- Carries the right nose pad of a pair of glasses from the bridge. The optician bends it to fit the nose, and it must stay as bent.
- Datum: axis of the bridge, a 1.3 mm round wire, where the arm leaves its back.
- The arm's far end lies about 6.6 mm behind, 7.6 mm below and 2 mm outward of the datum. Its last stretch points down and splays outward by 18°, with the pad facing the nose.
- The pad is elastomer with a flat passage, 1.47 to 1.5 mm wide and 0.26 to 0.3 mm high, which should grip. It takes 4.2 mm of arm. A catch 0.7 mm across and 0.4 mm high stands 0.9 mm from the closed end.
- Load: 0.1 N of weight, and the optician's pliers.
- Skin, sweat; no nickel.
- 40,000 a year.

Here springiness would be a fault, so the arm is soft titanium grade 2. Wire of 0.8 mm bends under pliers, yet 0.1 N acting 10 mm away gives only 1 / 0.05 = 20 MPa, far too little to move it.

The wire runs straight for 4.5 mm, back and 17° downward, turns 67° on a 1.5 mm radius and ends in a 5.2 mm straight for the pad. One bend is all the former has to make, and the first straight leaves the pliers something to hold.

The last 4.2 mm is hammered to 0.32 × 1.57 mm, the same area as the round wire, with a 1 mm run-out. That is slightly larger than the pad's passage both ways, so the elastomer grips it, and a flat cannot spin. A 0.8 mm hole, 0.9 mm from the end, drops over the catch and leaves 0.38 mm of metal on each side. The other end is left square for welding to the bridge.

CAD program (FreeCAD, mm):

```python
"""Right pad arm.

The origin is the middle of the welded end, 0.63 mm from the bridge's axis. x runs along the first
straight, back and 17 degrees downward; y points toward the nose, and z down and slightly forward.
"""

import math

import FreeCAD as App
import Part
from FreeCAD import Vector

FLAT_T, FLAT_W, FLAT_RUN = 0.4, 1.96, 1.2
ARM_D = 0.8
PADDLE_L = 4.2
PADDLE_TURN = 110
ARM_REACH = 4.5
ARM_TURN, ARM_BEND, BEND_R = -110, 67, 1.5
ARM_END = 5.2  # from the bend to the paddle's end
CATCH_D, CATCH_AT = 0.8, 0.9  # a hole in the paddle, from its end

X, Y, Z = Vector(1, 0, 0), Vector(0, 1, 0), Vector(0, 0, 1)


def bend_point(angle):
    a = math.radians(angle)
    return Vector(ARM_REACH + BEND_R * math.sin(a), BEND_R * (1 - math.cos(a)), 0)


def make_right_pad_arm():
    run = FLAT_RUN * ARM_D
    bend_start, bend_end = bend_point(0), bend_point(ARM_BEND)
    along = Vector(math.cos(math.radians(ARM_BEND)), math.sin(math.radians(ARM_BEND)), 0)

    # the round wire, up to where the flattening starts
    centre_line = Part.Wire([
        Part.LineSegment(Vector(0, 0, 0), bend_start).toShape(),
        Part.Arc(bend_start, bend_point(ARM_BEND / 2), bend_end).toShape(),
        Part.LineSegment(bend_end, bend_end + along * (ARM_END - PADDLE_L - run)).toShape(),
    ])
    section = Part.Wire(Part.Circle(Vector(0, 0, 0), X, ARM_D / 2).toShape())
    wire = centre_line.makePipeShell([section], True, False)

    # the frame at the paddle's end, x through the flat and z back along the wire
    end = App.Placement(
        bend_end + along * ARM_END,
        App.Rotation(Z, ARM_BEND) * App.Rotation(X, PADDLE_TURN) * App.Rotation(Y, -Z, -X, "XYZ"),
    )
    t, w = FLAT_T * ARM_D, FLAT_W * ARM_D
    paddle = Part.makeBox(t, w, PADDLE_L, Vector(-t / 2, -w / 2, 0))
    flat_section = Part.makePolygon([
        Vector(-t / 2, -w / 2, PADDLE_L),
        Vector(t / 2, -w / 2, PADDLE_L),
        Vector(t / 2, w / 2, PADDLE_L),
        Vector(-t / 2, w / 2, PADDLE_L),
        Vector(-t / 2, -w / 2, PADDLE_L),
    ])
    round_section = Part.Wire(Part.Circle(Vector(0, 0, PADDLE_L + run), Z, ARM_D / 2).toShape())
    taper = Part.makeLoft([flat_section, round_section], True)
    catch = Part.makeCylinder(CATCH_D / 2, 2 * ARM_D, Vector(-ARM_D, 0, CATCH_AT), X)

    flattened = paddle.cut(catch).fuse(taper)
    flattened.Placement = end
    arm = wire.fuse(flattened).removeSplitter()
    return arm.mirror(Vector(0, 0, 0), Z).rotated(Vector(0, 0, 0), X, -ARM_TURN)


result = make_right_pad_arm()
Part.show(result)
```
